This bracket joins two drives in a walking robot's hip. Datum: where the upper drive's axis Y (rearward) meets the leg's vertical axis Z.

- Upper drive: output face at y -48, facing forward, with a 40 mm spigot, six M5 threads on a 70 mm circle and a 3.5 mm dowel on that circle, straight above centre. Its body, 116 mm across, lies behind this face.
- Lower drive, on axis Z: its 92 mm flange bears upward at z -121. Its 75 mm housing rises from there to z -74. Six M4 screws on an 83 mm circle come from below, three on each side: at 45°, 90° and 135° from the rear.
- Peak torque: 300 N m about X or Y, 204 N m about Z.
- A 5.6 mm cable leaves the upper drive's centre forward and must reach the top of the lower drive.
- Room: 70 mm to each side, 90 in front, 75 behind.
- Indoor use; 200 a year.

One output faces forward and the other drive hangs below it, so the part is an upright plate with a ring at its foot. It is milled from 7075-T6 and anodised; at 200 a year a forging die isn't worthwhile.

Torque about X bends the plate flatwise, which sets its thickness of 20 mm. Below the output, the weakest place is the cable hole, where 74 mm of width loses 20. The section modulus is 54 x 20² / 6 = 3,600 mm³, so 300 N m gives 83 MPa. The hole's edge raises that about 1.8 times, to some 150 MPa. That is at peak torque; an ordinary step brings less. With a 15 mm plate it would be some 255 MPa, and the load returns at each step, so the hole's edge could crack. The output screws are M5 x 30, which puts 10 mm into the thread.

The plate's back meets the top of the ring in a fillet of 5 mm, and the cable hole is drilled on through it. A sharp inside corner would at least double the stress there, and a crack could start. At the fillet's upper edge the hole still takes 14 mm of the 72 mm width, so 58 x 20² / 6 = 3,870 mm³ gives about 78 MPa. The fillet raises that about 1.4 times, to some 110 MPa, which is less than at the hole's edge.

The 40 mm pilot bore goes right through, so the cable can come out in front. It returns through the 20 mm hole at z -73, level with the lower drive's top. The plate's front is at y -68, so the cable's designer is asked to lead it down at y -72, which takes 10 mm more cable than a 15 mm plate would.

The ring is 12 mm thick at the back. Toward the plate it rises on a ramp to 36 mm, because the whole load leaves it there.

The part in CadQuery (millimetres):

```python
"""Hip yoke. Hangs on the hip roll output and cradles the hip yaw drive."""

import math
import cadquery as cq

HIP_ROLL_Z = 866
HIP_YAW_Z = 694
PITCH = {2: 0.4, 2.5: 0.45, 3: 0.5, 4: 0.7, 5: 0.8, 6: 1, 8: 1.25}
CLEAR = {2: 2.4, 2.5: 2.9, 3: 3.4, 4: 4.5, 5: 5.5, 6: 6.6}
LEAD_IN = 0.5
SIX = (30, 90, 150, 210, 270, 330)  # output screws; by friction they carry 346 N m (L)

L = dict(out=84, out_circle=70, spigot=40, screw=5, face=48, outputs=SIX)
M = dict(d=92, can=75, circle=83, screw=4, gear=45, flange=6)
M["seat"] = M["gear"] + M["flange"]  # where the housing bears on its link
MOUNT_ANGLES = (45, 90, 135, 225, 270, 315)
DOWEL = 3.5


def polar(d, angles):
    return [(d / 2 * math.cos(math.radians(a)), d / 2 * math.sin(math.radians(a))) for a in angles]


def eye(plane, radius, *corners):
    """A disc with a lug: tangents run from it to the first and last of the corners, which go anticlockwise."""
    def touch(p, way):
        a = math.atan2(p[1], p[0]) + way * math.acos(radius / math.hypot(*p))
        return radius * math.cos(a), radius * math.sin(a)
    start, end = touch(corners[0], -1), touch(corners[-1], 1)
    return plane.polyline([start, *corners, end]).threePointArc((0, radius), start).close()


HIP_CHEEK, HIP_FILLET = 20, 5  # the whole pitch torque bends the plate, and its corner with the ring

z, front = HIP_YAW_Z - HIP_ROLL_Z + M["seat"], -L["face"] - HIP_CHEEK

# ring around the yaw drive, with its lug to the front
ring = (
    eye(cq.Workplane("XY", origin=(0, 0, z)), M["d"] / 2, (-36, -44), (-36, front), (36, front), (36, -44))
    .extrude(36 + 2 * HIP_FILLET)
    .edges(cq.selectors.BoxSelector((-37, -45, z), (37, -43, 0)))
    .fillet(20)
)

# space above the ring and behind the plate
space = (
    cq.Workplane("YZ", origin=(-60, 0, 0))
    .polyline([(60, z + 12), (10, z + 12), (-34, z + 36), (-L["face"], z + 36), (-L["face"], 0), (60, 0)])
    .close()
    .extrude(120)
    .edges(cq.selectors.NearestToPointSelector((0, 10, z + 12)))
    .fillet(11)
    .edges(cq.selectors.NearestToPointSelector((0, -L["face"], z + 36)))
    .fillet(HIP_FILLET)
)

# plate on the roll output
plate = eye(
    cq.Workplane("XZ", origin=(0, -L["face"], 0)), L["out"] / 2, (-36, z + 36), (36, z + 36)
).extrude(HIP_CHEEK)

# the bore that takes the yaw drive's housing, with its lead-in
can = M["can"] / 2
seat_bore = (
    cq.Workplane("XZ")
    .polyline([(0, z), (can + LEAD_IN, z), (can, z + LEAD_IN), (can, z + 36), (0, z + 36)])
    .close()
    .revolve(360, (0, 0, 0), (0, 1, 0))
)

# the pilot bore on the roll output
spigot = L["spigot"] / 2
pilot_bore = (
    cq.Workplane("XY")
    .polyline([
        (0, -L["face"]), (spigot + LEAD_IN, -L["face"]), (spigot, -L["face"] - LEAD_IN),
        (spigot, front), (0, front),
    ])
    .close()
    .revolve(360, (0, 0, 0), (0, 1, 0))
)

yoke = ring.cut(space).union(plate).cut(seat_bore).cut(pilot_bore)

# threads for the housing; the core drill goes four pitches deeper
HIP_YAW_SEAT = cq.Workplane(cq.Plane(origin=(0, 0, z), xDir=(0, 1, 0), normal=(0, 0, 1)))
mounts = polar(M["circle"], MOUNT_ANGLES)
pitch = PITCH[M["screw"]]
yoke = (
    yoke.copyWorkplane(HIP_YAW_SEAT)
    .pushPoints(mounts)
    .circle(M["screw"] / 2)
    .cutBlind(13)
    .pushPoints(mounts)
    .circle((M["screw"] - pitch) / 2)
    .cutBlind(13 + 4 * pitch)
)

# screw holes and dowel hole on the output
HIP_ROLL_OUT = cq.Workplane(cq.Plane(origin=(0, -L["face"], 0), xDir=(0, 0, -1), normal=(0, 1, 0)))
yoke = (
    yoke.copyWorkplane(HIP_ROLL_OUT)
    .pushPoints(polar(L["out_circle"], L["outputs"]))
    .circle(CLEAR[L["screw"]] / 2)
    .cutBlind(-HIP_CHEEK)
    .pushPoints(polar(L["out_circle"], [180]))
    .circle((DOWEL + 0.1) / 2)
    .cutBlind(-4)
)

# cable way, on through the fillet
yoke = (
    yoke.copyWorkplane(cq.Workplane("XZ", origin=(0, HIP_FILLET - L["face"], 0)))
    .pushPoints([(0, -73)])
    .circle(20 / 2)
    .cutBlind(HIP_CHEEK + HIP_FILLET)
)

result = yoke
```
